The frame of a narrow control cabinet has two long top rails, 25 x 25 mm, with 202 mm between their inner faces. This part ties them together, level with their upper faces, and holds the cabinet's top.

- Two M4 screws come from above, 80 mm to each side of the middle. No hand gets underneath.
- A foam seal, 21 mm wide and 3 mm thick, lies along the upper face. The cabinet's top comes to rest 2 mm above that face.
- Two of these parts also hold the stand of an operator's pendant. A blow on its stop button loads each of them with about 0.7 kN, up or down, shared by the two screws.
- Damp air; wash water if the seal fails.

Quantity: 90 a year.

I use square tube in 304, 25 x 25 x 3 mm, sawn to 202 mm and welded between the rails. The same height as the rails makes the upper faces level without any fitting, and the 4 mm corners still leave a flat of 17 mm for the foam. The rails' own corners leave a groove, up to 4 mm wide, across the top of each joint: the weld fills it and is ground flush, or water would pass under the foam.

The screws need a thread that can be set from above, so the upper wall alone has two 6 mm holes, 160 mm apart, for M4 blind rivet nuts with a spacer head, 9 mm across and 2 mm thick. The heads stop the top before the foam is crushed, and take a blow that comes down. The 3 mm wall gives the nuts a firm grip.

Each screw pulls with 350 N at 21 mm from the bar's end: about 7.4 N m. The tube's section modulus, with its rounded corners, is some 1600 mm3, so the stress is about 4.6 MPa, and still small beside a hole. Strength does not set the size; the rails and the rivet nuts do.

The part in build123d (millimetres):

```python
"""Cross bar."""

from build123d import *

RIVET_NUT = {4: (6, 9), 5: (7, 11), 6: (9, 13)}  # hole, and length as set
CABINET_W = 260
SKIN = 2
BAR = 25
BAR_WALL = 3
BAR_CORNER = 4
GASKET_GAP = 2
CRADLE_SCREWS = 160
FRAME_IN = SKIN + GASKET_GAP
BAR_Y = CABINET_W / 2 - FRAME_IN - BAR / 2


def box_section(w, h, wall, corner, plane=Plane.XY):
    with BuildSketch(plane) as sketch:
        RectangleRounded(w, h, corner)
        RectangleRounded(w - 2 * wall, h - 2 * wall, corner - wall, mode=Mode.SUBTRACT)
    return sketch.sketch


NUT_HOLE = RIVET_NUT[4][0] / 2

with BuildPart() as rail:
    extrude(box_section(BAR, BAR, BAR_WALL, BAR_CORNER, Plane.XZ), BAR_Y - BAR / 2, both=True)
    with Locations(*[(0, k * CRADLE_SCREWS / 2, BAR / 2) for k in (-1, 1)]):
        Hole(NUT_HOLE, BAR_WALL)

result = rail.part
```
